A small servo's last reduction needs a pinion, 30,000 a year, that drives a 29-tooth output wheel (module 0.3, 20°, profile shift −0.5) on an axis 5.7 mm away. It turns on a fixed, hardened 1.0 mm pin and also carries a steel wheel 1.3 mm thick, through which 0.088 N m comes in at stall. Heights on the pin, from the underside of that wheel: the output wheel spans 1.5 to 3.8 mm, a gear below ends at −0.05 mm and a fixed boss above begins at 3.85 mm. The tooth force is 59 N at stall, reversing all the time, at up to 610 rpm and in grease.

A pair with 38 teeth fits the centres, so this pinion has nine. Nine teeth need a profile shift of about (17 − 9)/17 = 0.47 to escape undercut; I give them +0.5, which also matches the wheel's −0.5. The tips are turned down from 3.6 to 3.55 mm to leave a land.

It is hobbed in 42CrMo4 and hardened to 48 HRC. 59 N / (2.3 mm face × 0.3 mm module) is 85 MPa before tooth form and notch are counted; with them I estimate 420 MPa, to be tested.

The part is 3.8 mm long, which fills the height with 0.05 mm free at each end. Over the lowest 1.3 mm its teeth are turned down to 3.0 mm. These stubs key the wheel, and the full teeth above are its shoulder.

The bore is 1.015 mm and runs straight on the greased pin. It leaves 0.62 mm of steel under the tooth roots, too little to spend on a bush.

The model, in CadQuery:

```python
"""Third pinion."""

import math
import cadquery as cq

BOTTOM_H, MID_H, DECK_H = 2.7, 9.7, 4.6
FILM_T = 0.1
BOTTOM_Z = FILM_T
MID_Z = BOTTOM_Z + BOTTOM_H
DECK_Z = MID_Z + MID_H
TOP_Z = DECK_Z + DECK_H
RECESS = 0.9
GEAR_FLOOR = TOP_Z - RECESS
MODULE, PRESSURE_ANGLE, SHIFT, ROOT_ROUND = 0.3, 20, 0.5, 0.06
SLOW_PINION_THINNING = 0.01


class Gear:
    def __init__(self, count, shift, tip, thinning):
        self.count = count
        self.shift = shift
        self.tip = tip  # the pinions' tips are turned down to leave a land
        self.thinning = thinning


THIRD_PINION = Gear(9, SHIFT, 3.55, SLOW_PINION_THINNING)
FIRST_FACE, SECOND_FACE, THIRD_FACE, OUTPUT_FACE = 0.5, 0.7, 1.3, 2.3
GEAR_GAP, END_PLAY, PIN_PAD_H = 0.2, 0.05, 0.15
FIRST_Z = GEAR_FLOOR + PIN_PAD_H + END_PLAY
SECOND_Z = FIRST_Z + FIRST_FACE + GEAR_GAP
THIRD_Z = SECOND_Z + SECOND_FACE + GEAR_GAP
OUTPUT_Z = THIRD_Z + THIRD_FACE + GEAR_GAP
THIRD_L = OUTPUT_Z + OUTPUT_FACE - THIRD_Z
THIRD_SEAT = 3.0
LEAD_IN = 0.1
PIN_D = 1.0
RUNNING_PLAY = 0.015  # of the burnished bore on the pin
PIN_BORE = PIN_D + RUNNING_PLAY


def polar(radius, angle):
    return radius * math.cos(angle), radius * math.sin(angle)


def root_d(gear):
    return MODULE * (gear.count - 2.5 + 2 * gear.shift)


def flank(gear):
    """Radius and half angle of one involute flank, from the rounded root up to the tip."""
    alpha = math.radians(PRESSURE_ANGLE)
    base = MODULE * gear.count / 2 * math.cos(alpha)
    at_base = (math.pi / 2 + 2 * gear.shift * math.tan(alpha) - gear.thinning / MODULE) / gear.count + math.tan(alpha) - alpha
    radii = [base + (gear.tip / 2 - base) * (k / 4) ** 1.5 for k in range(5)]
    return [(root_d(gear) / 2 + ROOT_ROUND, at_base)] + [(r, at_base - math.tan(math.acos(base / r)) + math.acos(base / r)) for r in radii]


def teeth(gear):
    """Section of a spur gear, with a tooth on +x."""
    side, step = flank(gear), 2 * math.pi / gear.count
    section = cq.Workplane("XY").moveTo(*polar(side[0][0], -side[0][1]))
    for k in range(gear.count):
        rise, fall = ([polar(r, k * step + way * half) for r, half in side] for way in (-1, 1))
        section = (
            section.lineTo(*rise[1])
            .spline(rise[2:], includeCurrent=True)
            .threePointArc(polar(side[-1][0], k * step), fall[-1])
            .spline(fall[-2:0:-1], includeCurrent=True)
            .lineTo(*fall[0])
            .threePointArc(polar(root_d(gear) / 2, (k + 0.5) * step), polar(side[0][0], (k + 1) * step - side[0][1]))
        )
    return section.close()


gear = THIRD_PINION
length = THIRD_L
seat = THIRD_SEAT
face = THIRD_FACE
bore = PIN_BORE

turned = (
    cq.Workplane("XZ")
    .polyline([(bore / 2, 0), (seat / 2 - LEAD_IN, 0), (seat / 2, LEAD_IN), (seat / 2, face), (gear.tip, face), (gear.tip, length), (bore / 2, length)])
    .close()
    .revolve(360, (0, 0, 0), (0, 1, 0))
)

result = teeth(gear).extrude(length).intersect(turned)
```
